This link joins a painting robot's roll shaft to its wrist and houses two belt drives. Origin: the root joint on the roll axis, y forward.

- Roll shaft: 118 mm flange, 66 mm bore as pilot, eight M5 threads at 52 mm radius, in pairs 15° to either side of the x and z axes.
- Bend axis: across, at y = 425. On the right a reducer with a 62 mm body; its 77 mm flange, with eight M3 on 69.5 mm, bears 46 mm from the centre. On the left a 65 mm bearing from 38 to 45 mm out, with a 65 × 7 mm seal inside it.
- Wrist: 53 mm wide at the axis; its front sweeps a 98 mm radius.
- Motors: two, 60 mm square and 82 long, lying across, 150 and 255 mm behind the bend axis. The first enters from the right, the other from the left. Each hangs on a plate with four M4, 76 mm apart along y and 48 mm in height.
- Belt covers: one on each side, with six M4 at y = 119, 222 and 370, 38 mm above and below the roll axis.
- Small fixings: an M6 for a wire clip inside, at y = 107; two M6 for equipment on top, 60 mm apart at y = 313; a notch for a 4.76 mm zero key at the root and at the bend axis.

Wires arrive along the roll axis. A jam puts 430 N m on the root. Every gram loads the elbow. 1,000 a year.

Because the elbow carries this link, it is hollow A356, sand cast on its side round a core. The two equipment holes share one bar across the top. Two round 16 mm pads would save about 21 g, but they would lock the pattern in the sand, since they would start 22 mm out from the parting plane with a gap between them. The bar narrows from 18 mm at that plane to 17 mm at its ends, so that it draws. Its front is flush with the fork's opening, because a 16 mm bar would leave a 1 mm wall of sand there, which would break. Its top is milled flat.

From the root runs a tube, 78 mm across with a 64 mm bore. The jam's 430 N m over its 25,500 mm³ makes 17 MPa, and pulls the hardest-loaded of the eight root screws with about 4 × 430 / (8 × 0.104) = 2.1 kN. The root flange is 10 mm thick and faced on both sides, so the screw heads sit flat.

The tube opens into a body 92 mm wide, which takes an 82 mm motor crosswise. Windows in its sides let the motors in and give reach to the plugs.

The front is a fork, 70 mm between its cheeks. It opens 103 mm behind the bend axis, so it lies outside the wrist's 98 mm sweep. Bosses inside the cheeks lengthen the seats for reducer, seal and bearing. Both seats are bored in line, since they share one axis.

The part in CadQuery (millimetres):

```python
"""Forearm. The origin is on the roll axis, 215 mm behind the root joint; y points forward and z up."""

import math
import cadquery as cq

FOREARM_L = 640
DRAFT = 1.5
PLAY = 0.04  # a pilot is this much smaller than its seat
SLIDE = 0.02
NOTCH_W = 4.76  # two notches across each joint line up on a key when the axis stands at zero
PITCH = {3: 0.5, 4: 0.7, 5: 0.8, 6: 1, 8: 1.25, 10: 1.5, 20: 2.5}
CLEAR = {3: 3.4, 4: 4.5, 5: 5.5, 6: 6.6, 8: 9, 10: 11}
MIDDLE = [(0, 0)]


def xy(z, x=0, y=0):
    return cq.Plane((x, y, z), (1, 0, 0), (0, 0, 1))


def yz(x, y=0, z=0):
    return cq.Plane((x, y, z), (0, 1, 0), (1, 0, 0))


def xz(y, x=0, z=0):
    """Looks to the rear."""
    return cq.Plane((x, y, z), (1, 0, 0), (0, -1, 0))


def ahead(y, x=0, z=0):
    return cq.Plane((x, y, z), (1, 0, 0), (0, 1, 0))


def leftward(x, y=0, z=0):
    return cq.Plane((x, y, z), (0, 1, 0), (-1, 0, 0))


def polar(radius, angle):
    return radius * math.cos(math.radians(angle)), radius * math.sin(math.radians(angle))


def ring(circle, count, first=0):
    return [polar(circle / 2, first + 360 * k / count) for k in range(count)]


def grid(us, vs):
    return [(u, v) for u in us for v in vs]


def oblong(u0, u1, v0, v1, radius):
    return [(u0, v0, radius), (u1, v0, radius), (u1, v1, radius), (u0, v1, radius)]


def outline(corners):
    """A sketch through corners (u, v) or (u, v, radius)."""
    points = [c[:2] for c in corners]
    sketch = cq.Sketch().polygon(points + points[:1])
    for u, v, radius in (c for c in corners if len(c) > 2):
        sketch = sketch.reset().vertices(cq.selectors.NearestToPointSelector((u, v, 0))).fillet(radius)
    return sketch.reset()


def prism(plane, corners, height):
    """Extrudes an outline from a plane."""
    return cq.Workplane(plane).placeSketch(outline(corners)).extrude(height)


def turned(profile, plane):
    """Revolves corners (radius, height) about a plane's normal."""
    section = cq.Plane(plane.origin, plane.xDir, -plane.yDir)
    return cq.Workplane(section).placeSketch(outline(profile)).revolve(360, (0, 0, 0), (0, 1, 0))


def rounds(plane, spots, d, height):
    """Round bosses or holes, from a plane along its normal."""
    return cq.Workplane(plane).pushPoints(spots).circle(d / 2).extrude(height)


def seat(plane, d, depth, lead=0.8):
    """An H7 bore with a lead-in."""
    r = d / 2
    return turned([(0, 0), (r + lead, 0), (r, -lead), (r, -depth), (0, -depth)], plane)


def drilled(plane, spots, d, depth):
    return rounds(plane, spots, d, -depth)


def notched(plane, inner, outer, depth):
    """A radial zero notch; inner and outer are the radii of its two centres."""
    return cq.Workplane(plane).center((inner + outer) / 2, 0).slot2D(outer - inner + NOTCH_W, NOTCH_W).extrude(-depth)


def tapped(plane, spots, size, depth):
    r, pitch = size / 2, PITCH[size]
    core = r - pitch / 2
    end = -depth - 3 * pitch  # the tap drill runs on for three pitches
    tip = end - core * math.tan(math.radians(20))
    tool = turned([(0, 0), (r, 0), (r, -depth), (core, -depth), (core, end), (0, tip)], xy(0)).val()
    return cq.Workplane(plane).pushPoints(spots).eachpoint(lambda place: tool.moved(place), True)


WRIST_CLIP = 8


def clip_eye(d):
    """The middle of a P-clip's loop, from its screw."""
    return cq.Vector(-d / 2 - 8, 0, d / 2 + 2)


CASING_FRONT = 150
ROLL_END = 65
ROOT_D = 118
ROOT_T = 10
ROOT_PILOT = 66
ROLL_KEY_R = ROOT_D / 2 + 2.5  # the zero key reaches over the roll shaft's flange to a lug on this part
ROOT_SPOTS = [polar(52, a + b) for a in (0, 90, 180, 270) for b in (-15, 15)]
WRIST_PLATE_SPOTS = grid((-38, 38), (-24, 24))
FOREARM_ROOT = CASING_FRONT + ROLL_END
ROOT_HUB_R, ROOT_HUB_L = 45, 6  # the root flange is faced under its screws' heads, as far in as this hub
TUBE_R, SIDE_X, FORK_X, BODY_Y, BODY_H, CROTCH_Y = 39, 46, 35, 328, 88, 537
BEND_CENTRES, TURN_CENTRES = 150, 255  # belts of 390 and 600
BEND_MOTOR_Y, TURN_MOTOR_Y = FOREARM_L - BEND_CENTRES, FOREARM_L - TURN_CENTRES
COVER_SPOTS = grid((334, 437, 585), (-38, 38))
UNIT_D = 62
UNIT_FLANGE_SPOTS = ring(69.5, 8, 22.5)
FORK_BOSS_X = 28.5
FORK_BOSS_R = 38
SUPPORT = (50, 65, 7)
BEND_SEAL_X = 30.5
RIGHT_WINDOWS = [oblong(BEND_MOTOR_Y - 33, BEND_MOTOR_Y + 33, -31, 31, 5), oblong(312, 436, -30, 30, 12)]
LEFT_WINDOWS = [oblong(TURN_MOTOR_Y - 33, TURN_MOTOR_Y + 33, -31, 31, 5), oblong(431, 518, -30, 30, 12)]
FOREARM_CLIP = cq.Plane((-clip_eye(WRIST_CLIP).z, 322, -clip_eye(WRIST_CLIP).x), (0, 0, 1), (1, 0, 0))
CLIP_BOSS, CLIP_BOSS_T = [(-8, -8, 5), (22, -8, 6), (30, -16), (28, 16), (20, 8, 6), (-8, 8, 5)], 20  # flares into the wall that feeds it
PAD_SPOTS, PAD_Z = grid((-30, 30), (528,)), 54
PAD = [(-38, 520), (0, 519), (38, 520), (38, CROTCH_Y), (0, CROTCH_Y + 1), (-38, CROTCH_Y)]  # one bar, with draft from the parting plane; the fork trims its front
BEND_KEY_R, KEY_FLANK, KEY_LUG_HALF = BODY_H / 2 + 2.5, 5, 8  # the zero key of axis B passes a lug on the left cheek, into the wrist's neck
FOREARM_CUTS = {
    "root screws": drilled(xz(FOREARM_ROOT), ROOT_SPOTS, CLEAR[5], ROOT_T),
    "R notch": notched(xz(FOREARM_ROOT), ROLL_KEY_R, ROLL_KEY_R + KEY_FLANK + 4, ROOT_T + 0.5),
    "B notch": notched(leftward(-SIDE_X, FOREARM_L), BEND_KEY_R, BEND_KEY_R + KEY_FLANK + 4, SIDE_X - FORK_X + 0.5),
    "bend unit seat": seat(yz(SIDE_X, FOREARM_L), UNIT_D, SIDE_X - FORK_BOSS_X + 1, lead=0.5),
    "bend unit screws": tapped(yz(SIDE_X, FOREARM_L), UNIT_FLANGE_SPOTS, 3, 9),
    "support seat": seat(leftward(-SIDE_X, FOREARM_L), SUPPORT[1] + SLIDE, SIDE_X - BEND_SEAL_X),
    "seal shoulder": drilled(leftward(-BEND_SEAL_X, FOREARM_L), MIDDLE, UNIT_D + 0.6, BEND_SEAL_X - FORK_BOSS_X + 1),
    "bend plate screws": tapped(yz(SIDE_X, BEND_MOTOR_Y), WRIST_PLATE_SPOTS, 4, 10),
    "turn plate screws": tapped(leftward(-SIDE_X, TURN_MOTOR_Y), WRIST_PLATE_SPOTS, 4, 10),
    "right cover screws": tapped(yz(SIDE_X), COVER_SPOTS, 4, 10),
    "left cover screws": tapped(leftward(-SIDE_X), COVER_SPOTS, 4, 10),
    "clip screw": tapped(FOREARM_CLIP, MIDDLE, 6, 12),
    "equipment holes": tapped(xy(PAD_Z), PAD_SPOTS, 6, 10)}


def forearm_skin():
    crown = BODY_H + 2 * SIDE_X * math.tan(math.radians(2 * DRAFT))
    skin = (
        cq.Workplane("YZ")
        .center((BODY_Y + FOREARM_L) / 2, 0)
        .slot2D(FOREARM_L - BODY_Y + crown, crown)
        .extrude(SIDE_X, taper=2 * DRAFT)
        .mirror("YZ", union=True)
    )
    pilot = (ROOT_PILOT - PLAY) / 2
    skin = skin.union(turned(
        [(0, -4), (pilot - 0.5, -4), (pilot, -3.5), (pilot, 0), (ROOT_D / 2, 0), (ROOT_D / 2, ROOT_T), (ROOT_HUB_R, ROOT_T), (ROOT_HUB_R, ROOT_T + ROOT_HUB_L),
         (TUBE_R, ROOT_T + 14, 20), (TUBE_R - 1, BODY_Y - FOREARM_ROOT), (0, BODY_Y - FOREARM_ROOT)], ahead(FOREARM_ROOT)))
    skin = skin.union(prism(xy(PAD_Z), PAD, -14))
    for plane, radius, height in ((xz(FOREARM_ROOT + ROOT_T), ROLL_KEY_R, ROOT_T - 1.5), (leftward(-FORK_X, FOREARM_L), BEND_KEY_R, SIDE_X - FORK_X)):
        skin = skin.union(prism(plane, oblong(radius - 8, radius + KEY_FLANK, -KEY_LUG_HALF, KEY_LUG_HALF, 2), height))
    return skin


def forearm_rooms():
    rooms = (
        prism(yz(-38), [(300, -38, 22), (BEND_MOTOR_Y + 34, -38, 12), (BEND_MOTOR_Y + 34, 38, 12), (300, 38, 22)], 76)
        .faces("|X").edges().fillet(7)
    )
    rooms = rooms.union(turned([(0, -10), (28, -10), (28, ROOT_T), (32, ROOT_T + 14), (31, 100), (0, 100)], ahead(FOREARM_ROOT)))
    for side, windows in ((1, RIGHT_WINDOWS), (-1, LEFT_WINDOWS)):
        for window in windows:
            rooms = rooms.union(prism(yz(side * 30), window, side * (SIDE_X - 25)))
        rooms = rooms.cut(rounds(yz(side * SIDE_X), COVER_SPOTS[:4], 11, -side * 17))
    rooms = rooms.cut(prism(FOREARM_CLIP, CLIP_BOSS, -CLIP_BOSS_T))
    rooms = rooms.union(prism(xy(-60), oblong(-FORK_X, FORK_X, CROTCH_Y, FOREARM_L + 70, 6), 120))
    for plane in (yz, leftward):
        rooms = rooms.cut(turned([(0, FORK_BOSS_X), (FORK_BOSS_R, FORK_BOSS_X, 1.5), (FORK_BOSS_R + 0.5, FORK_X), (0, FORK_X)], plane(0, FOREARM_L)))
    return rooms


forearm = forearm_skin().cut(forearm_rooms())
for tool in FOREARM_CUTS.values():
    forearm = forearm.cut(tool)

result = forearm
```
